Dust and grain must stay out of a case with a mains board, so a seal is needed between the case's walls and the flat plastic plate that shuts it. In mm from the case's middle, the plate is 94 × 168 with 3 mm corners and stops 2 mm above the walls; the walls' bare edges, 1.2 thick, have their outer faces at x ±45 and y ±82, and in the middle of each end a flange 32 wide reaches 16 inward, with an M4 screw at (0, ±73). The edges have notches 2.4 deep, left for bending: one 1.2 wide on either side of each flange, and one 2.4 long each way at the two bent corners, (-45, -82) and (45, 82). The seal stays on the plate when a mechanic lifts it off, and must leave most of the board in view; 500 a year.

Most of the seal's length meets only a sheet edge 1.2 mm thick, so it has to be soft enough for the edge to sink in. I take self-adhesive foam, 3 mm thick. With the plate 2 mm above the walls, they press 1 mm into it, which also takes up small steps where the walls are welded together. Alone it wouldn't shut the six notches: they are 2.4 mm deep and the foam reaches only 1 mm into them, so 1.4 mm would stay open to dust. So once the walls are welded, each notch is filled with neutral-cure silicone and struck off level with the edge, and the foam presses on the filling as it does on the sheet. The silicone has to cure before the plate goes on, or it would stick to the foam. It stays on the case; the adhesive keeps the foam on the plate.

The outline follows the plate, 94 × 168 mm. The window is 78 × 132 mm, which leaves a rim 8 mm wide along the sides. A wall's edge then has 2 mm of foam outside it and 4.8 mm inside, so it can't slip off. At the ends the rim is 18 mm wide and covers the flanges fully.

The screws pass through 6.6 mm holes, 1.3 mm clear all round, so that they don't catch and twist the foam. It is cut by laser, without a die.

The model, in build123d:

```python
"""Hood gasket."""

from build123d import *

UP = (0, 0, 1)
RIGHT = (1, 0, 0)
BACK = (0, 1, 0)
SIDES = (-1, 1)
CLEAR = {3: 3.4, 4: 4.5, 5: 5.5, 6: 6.6, 8: 9, 10: 10.2, 12: 12.5}
CASE_W = 90
CASE_L = 164
CASE_FLANGE = 16
HOOD_LAP = 2
GASKET_T = 3
HOOD_SCREWS = [(0, s * (CASE_L / 2 - 9)) for s in SIDES]


def at(x, y, z, way=UP, x_dir=None):
    """A place whose z axis points along way."""
    return Plane((x, y, z), x_dir=x_dir or (BACK if way[0] else RIGHT), z_dir=way).location


def on(frame, points, z=0, way=UP):
    """Places at height z over points of a frame's own plane."""
    return [frame * at(x, y, z, way) for x, y in points]


HERE = Location()
HANGING = (Align.CENTER, Align.CENTER, Align.MAX)
CUT = Mode.SUBTRACT


def slab(w, h, z0, z1, radius=0, centres=((0, 0),), frame=HERE, mode=Mode.ADD):
    """Rectangles with round corners, from z0 to z1 of a frame."""
    with BuildSketch(Plane(frame).offset(z0), mode=Mode.PRIVATE) as sketch:
        with Locations(*centres):
            RectangleRounded(w, h, radius) if radius else Rectangle(w, h)
    extrude(sketch.sketch, z1 - z0, mode=mode)


def drill(places, d, depth):
    with Locations(*places):
        Cylinder(d / 2, depth, align=HANGING, mode=CUT)


with BuildPart() as part:  # the walls' edges press into it; silicone fills their notches, level with the edges
    slab(CASE_W + 2 * HOOD_LAP, CASE_L + 2 * HOOD_LAP, -GASKET_T, 0, 3)
    slab(CASE_W - 12, CASE_L - 2 * CASE_FLANGE, -GASKET_T, 0, 3, mode=CUT)
    drill(on(HERE, HOOD_SCREWS), CLEAR[6], GASKET_T)

result = part.part
```
